A servo motor's sensor board needs a lid that keeps out coolant spray and comes off for service. The cover closes the rear of the body, which is 112 mm square with 20 mm corners.

Measure from the joint face, rearwards. The body has a 108 mm bore, 5 mm deep, for a spigot with a 1.5 mm O-ring. Four M4 threads, 8.7 mm deep, lie on a 128 mm circle at 45°; the screws are M4 x 25 socket heads. The board's sockets stand up to 8.5 mm behind the joint, and their leads loop out to 45 mm from the axis. A terminal box overhangs the top with a gap of 1.5 mm, so no tool gets in there. The greased O-ring will hold the cover after the screws are out.

No load but handling. 6,000 a year.

It is a shallow cup with deep screw corners, needed 6,000 times a year, so it is die-cast in A380 in two plain halves. Only the joint face and the spigot are turned.

The cup is 22 mm deep with a 2.6 mm floor, which leaves 10.9 mm over the sockets for the leads. The outside has 1.2° of draft. Hollows in the corners leave a skin of 2.3 mm outside them and a round wall of 3.3 to 4.2 mm towards the cup; the flat sides are 4.6 to 4.7 mm thick at their middles.

The screw holes are cored, so nothing is drilled. Their heads sit in pockets 4.5 mm deep; 17.5 mm of each screw then lies in the cover and 7.5 mm in the thread. The screws stand outside the spigot, so they need no seals of their own. The groove is 1.2 mm deep and squeezes the O-ring by 20%.

Two notches, 7 by 1.5 mm, take a screwdriver to break the O-ring's grip. They are under the lower corners, clear of the terminal box and outside the seal.

The model, in CadQuery:

```python
"""Rear cover."""

import math
import cadquery as cq

BODY, BODY_R = 112, 20
COVER_AT = 302
END_AT = 324
COVER_L = END_AT - COVER_AT
CORNERS = (45, 135, 225, 315)
TIE_R = 64
LEAD_IN, CAST_STOCK, CAST_R, DRAFT = 0.5, 0.5, 0.6, 1.5
CLEAR = {3: 3.4, 4: 4.5}
REGISTER_D = 108
REGISTER_BORE = 103
SLIP = 0.03  # play of a register, taken off the spigot
GROOVE_W = 2
GROOVE_DEEP = 1.2
GROOVE_LAND = 1.4
REGISTER_L = 4.8
RECESS_R = 44
CAST_SKIN = 2.3
CORE_DRAFT = 1
SPIGOT_HOLLOW = (54.7, 20.8)
COVER_WALL, COVER_DRAFT, COVER_EDGE, COVER_SINK = 2.6, 1.2, 2, (7.6, 4.5)
PRY_NOTCH, PRY_R, PRY_TURNS = (7, 1.5), 68.3, CORNERS[2:]  # for a screwdriver, under the cover's lower corners and outside of its O-ring


def tan(degrees):
    return math.tan(math.radians(degrees))


def polar(radius, degrees):
    return radius * math.cos(math.radians(degrees)), radius * math.sin(math.radians(degrees))


def rounded_rect(width, height, radius):
    return cq.Sketch().rect(width, height).vertices().fillet(radius).reset()


def turned(points):
    """A closed (radius, z) profile revolved about the Z axis."""
    return cq.Workplane("XZ").polyline(points).close().revolve(360, (0, 0), (0, 1))


def register(face, way):
    """The outside of a spigot with its O-ring groove, from the joint face to its tip."""
    r, root, near, far = (REGISTER_D - SLIP) / 2, REGISTER_D / 2 - GROOVE_DEEP, face + way * GROOVE_LAND, face + way * (GROOVE_LAND + GROOVE_W)
    tip = face + way * REGISTER_L
    return [(r, face), (r, near), (root, near), (root, far), (r, far), (r, tip - way * LEAD_IN), (r - LEAD_IN, tip)]


def corner_room(skin, inner, boss, start, tip, root):
    """The hollow in one corner of the cover, between the skin, the round wall and the boss of the screw."""
    return (
        rounded_rect(BODY - 2 * skin, BODY - 2 * skin, BODY_R - skin)
        .push([(start + BODY / 2, start + BODY / 2)])
        .rect(BODY, BODY, mode="i")
        .reset()
        .circle(inner, mode="s")
        .push([polar(TIE_R + boss, 45)])
        .slot(2 * boss, 2 * boss, angle=45, mode="s")
        .reset()
        .vertices()
        .filter(lambda v: min(v.X, v.Y) < start + 0.01)
        .fillet(tip)
        .reset()
        .vertices()
        .filter(lambda v: abs(abs(v.X - v.Y) / math.sqrt(2) - boss) < 0.01 and math.hypot(v.X, v.Y) > TIE_R + 1)
        .fillet(root)
        .reset()
    )


def corner_core(z0, z1, hollow, boss, lean):
    """That hollow as the die forms it, narrowing from z0 to z1."""
    (inner, start), height = hollow, z1 - z0
    less = height * tan(CORE_DRAFT)
    wide = corner_room(CAST_SKIN, inner, boss, start, 1.3, 1.5)
    narrow = corner_room(CAST_SKIN + height * tan(lean), inner + less, boss + less, start + less, 1.3 - less, 1.5 - less)
    return (
        cq.Workplane("XY", origin=(0, 0, z0))
        .placeSketch(wide, narrow.moved(cq.Location((0, 0, height))))
        .loft(ruled=True)
        .faces(">Z")
        .edges()
        .fillet(CAST_R)
    )


def cast_spigot(face, way):
    """A register with its stock for turning."""
    tail = REGISTER_D / 2 + 0.4
    return turned([(0, face), (tail + 0.2, face), (tail, face + way * REGISTER_L), (0, face + way * REGISTER_L)])


COVER_SCREW_SEAT = COVER_L - COVER_SINK[1]


def pry_notch():
    (wide, high), face = PRY_NOTCH, -CAST_STOCK
    return (
        cq.Workplane("XY", origin=(PRY_R - 0.2 + 3, 0, face))
        .placeSketch(rounded_rect(6, wide + 0.4, 1))
        .extrude(high - face, taper=5)
    )


def rear_cover_casting():
    face, bore, floor = -CAST_STOCK, REGISTER_BORE / 2, COVER_L - COVER_WALL
    casting = (
        cq.Workplane("XY", origin=(0, 0, face))
        .placeSketch(rounded_rect(BODY, BODY, BODY_R))
        .extrude(COVER_L - face, taper=COVER_DRAFT)
        .faces(">Z")
        .edges()
        .fillet(COVER_EDGE)
        .union(cast_spigot(face, -1))
    )
    hollow = turned([
        (0, face - REGISTER_L),
        (bore, face - REGISTER_L),
        (bore - (floor - face + REGISTER_L) * tan(DRAFT), floor),
        (0, floor),
    ])
    casting = casting.cut(hollow.faces(">Z").edges().fillet(1.5))

    core = corner_core(face, floor, SPIGOT_HOLLOW, COVER_SINK[0] / 2 + 1.7, COVER_DRAFT)
    for angle in (0, 90, 180, 270):
        casting = casting.cut(core.rotate((0, 0, 0), (0, 0, 1), angle))

    # cored holes for the screws
    screw = turned([
        (0, face),
        (CLEAR[4] / 2 + 0.5, face),
        (CLEAR[4] / 2, COVER_SCREW_SEAT),
        (COVER_SINK[0] / 2, COVER_SCREW_SEAT),
        (COVER_SINK[0] / 2 + 0.3, COVER_L),
        (0, COVER_L),
    ])
    for angle in CORNERS:
        casting = casting.cut(screw.translate((*polar(TIE_R, angle), 0)))

    notch = pry_notch()
    for angle in PRY_TURNS:
        casting = casting.cut(notch.rotate((0, 0, 0), (0, 0, 1), angle))
    return casting


cover = rear_cover_casting().cut(
    turned([(BODY, 0), *register(0, -1), (RECESS_R, -REGISTER_L), (RECESS_R, -10), (BODY, -10)])
)

result = cover
```
